A 179 kg transformer cabinet stands on two legs, left and right, and draws its cooling air between them. Measure x inward from the side panel's inner face, y back from the cabinet's middle, z up from the floor, in mm.
- The deck lies at z 87. M10 bolts through it at x 32, y -95 and 175, hold down the 140 kg working part.
- On the right only, an M8 earth bolt passes at x 28, y -205.
- Floor: 1/2 in anchors at x 23, y ±203; 3/8 in shipping bolts at x 36, y ±238.
- Side panel: M6 screws at y ±228, z 16 and 74; 16 mm handling holes at y ±228, z 56, to continue through.
- The panel's flanges reach x 25, with inner faces at y ±248.5. Covers lie on y ±250.5.
- The deck's air slots begin at x 80.
- One pattern for both sides; 2,400 a year.

One pattern must serve left and right, although the hold-down bolts are not central. So the top flange is pierced from both ends, at y ±95 and ±175 for those bolts and ±205 for the earth bolt, and the leg is simply turned end for end.

It is a channel of 3 mm DC01 steel, turret-punched, folded, drilled in a jig, and powder-coated once welded to the deck. Its flanges are 49 mm wide. That reaches past the hold-down and shipping bolts, and leaves the deck's air slots open.

The anchor slots are 22 x 14 mm, long way front to back, which gives a 12.7 mm anchor about 4.6 mm either way.

The channel is 491 mm long, to fit between the panel's flanges. Beyond those flanges, from x 27, the foot runs on as toes to 501 mm, level with the covers' inner faces. The top flange's corners are notched 30 x 15 mm.

The model, in FreeCAD:

```python
"""Base leg. The left leg, with the back of its web on x = 0; its top is pierced from both ends, so that it serves on the right too."""

import FreeCAD as App
import Part
from FreeCAD import Vector

SIGNS = (-1, 1)  # left then right, front then rear, bottom then top
LID_SIZE = 508
LID_PLAY = 0.5  # between each side lip and its panel
COVER_T = 1.5  # covers and lid
SIDE_T = 2  # side panels and base
LEG_T = 3
PANEL_R = 2  # inside radius of every fold
BODY_X = LID_SIZE / 2 - COVER_T - LID_PLAY  # outer face of a side panel
BODY_Y = LID_SIZE / 2 - COVER_T - PANEL_R  # outer face of its flanges
SIDE_FLANGE = 27
LEG_H = 87
LEG_NOTCH = (30, 15)  # sets the corners of its top flange back from the covers
LEG_X = BODY_X - SIDE_T  # back of a leg's web
DECK_Y = BODY_Y - LEG_T - PANEL_R
FOOT_X = 201  # inner edge of the legs' flanges
OPENING_X = BODY_X - SIDE_FLANGE - SIDE_T  # lips and toes stop short of the side flanges
ANCHOR_SLOT, ANCHOR_PITCH = (22, 14), (454, 406)  # for 1/2 in anchors
PALLET_D, PALLET_PITCH = 11, (428, 476)  # for 3/8 in shipping bolts
HANDLING_D, HANDLING_Z = 16, 56  # through side panel and leg
STRAP_BOLT = (222, -205)  # the earth strap's place on the deck
SCREW_D = 6
LEG_SCREW_Y, LEG_SCREW_ROWS = 228, (16, 74)
LEG_SCREWS = [(s * LEG_SCREW_Y, z) for s in SIGNS for z in LEG_SCREW_ROWS]
HANDLING_HOLES = [(s * LEG_SCREW_Y, HANDLING_Z) for s in SIGNS]
CORE_Y = 40  # set back, for wiring room in front
HOLD_DOWN_Y = 135
ROD_X = 218
CLEAR = {6: 6.6, 8: 9, 10: 11}


def rounded_block(x, z, depth, length, height, radius):
    """Block centred on y = 0, with the two long edges of its back rounded."""
    block = Part.makeBox(depth, length, height, Vector(x, -length / 2, z))
    edges = [e for e in block.Edges
             if abs(e.CenterOfMass.x - x) < 1e-6 and abs(e.CenterOfMass.y) < 1e-6]
    return block.makeFillet(radius, edges)


def channel(width, depth, length, thickness, radius):
    """Channel along y with its back on x = 0 and its flanges along x."""
    outer = rounded_block(0, 0, depth, length, width, radius + thickness)
    inner = rounded_block(thickness, thickness, depth - thickness, length, width - 2 * thickness, radius)
    return outer.cut(inner)


def slot(x, y, length, width, height):
    """Upright slot cutter from z = 0, long in y."""
    r, h = width / 2, (length - width) / 2
    a, b = Vector(x + r, y + h, 0), Vector(x - r, y + h, 0)
    c, d = Vector(x - r, y - h, 0), Vector(x + r, y - h, 0)
    wire = Part.Wire([
        Part.Arc(a, Vector(x, y + h + r, 0), b).toShape(),
        Part.LineSegment(b, c).toShape(),
        Part.Arc(c, Vector(x, y - h - r, 0), d).toShape(),
        Part.LineSegment(d, a).toShape(),
    ])
    return Part.Face(wire).extrude(Vector(0, 0, height))


leg = channel(LEG_H, LEG_X - FOOT_X, 2 * DECK_Y, LEG_T, PANEL_R)

# toes, flush with the side flanges
toes = Part.makeBox(OPENING_X - FOOT_X, 2 * BODY_Y, LEG_T, Vector(LEG_X - OPENING_X, -BODY_Y, 0))
leg = leg.fuse(toes).removeSplitter()

cutters = []

# bottom flange
for s in SIGNS:
    cutters.append(slot(LEG_X - ANCHOR_PITCH[0] / 2, s * ANCHOR_PITCH[1] / 2, *ANCHOR_SLOT, LEG_T))
    cutters.append(Part.makeCylinder(
        PALLET_D / 2, LEG_T, Vector(LEG_X - PALLET_PITCH[0] / 2, s * PALLET_PITCH[1] / 2, 0)))

# top flange
top = LEG_H - LEG_T
for s in SIGNS:
    for t in SIGNS:
        cutters.append(Part.makeCylinder(
            CLEAR[10] / 2, LEG_T, Vector(LEG_X - ROD_X, s * CORE_Y + t * HOLD_DOWN_Y, top)))
    cutters.append(Part.makeCylinder(
        CLEAR[8] / 2, LEG_T, Vector(LEG_X - STRAP_BOLT[0], s * STRAP_BOLT[1], top)))
    notch_y = s * (DECK_Y - LEG_NOTCH[1] / 2)
    cutters.append(Part.makeBox(
        *LEG_NOTCH, LEG_T, Vector(LEG_X - FOOT_X - LEG_NOTCH[0], notch_y - LEG_NOTCH[1] / 2, top)))

# web
for y, z in LEG_SCREWS:
    cutters.append(Part.makeCylinder(CLEAR[SCREW_D] / 2, LEG_T, Vector(0, y, z), Vector(1, 0, 0)))
for y, z in HANDLING_HOLES:
    cutters.append(Part.makeCylinder(HANDLING_D / 2, LEG_T, Vector(0, y, z), Vector(1, 0, 0)))

result = leg.cut(cutters).removeSplitter()
Part.show(result)
```
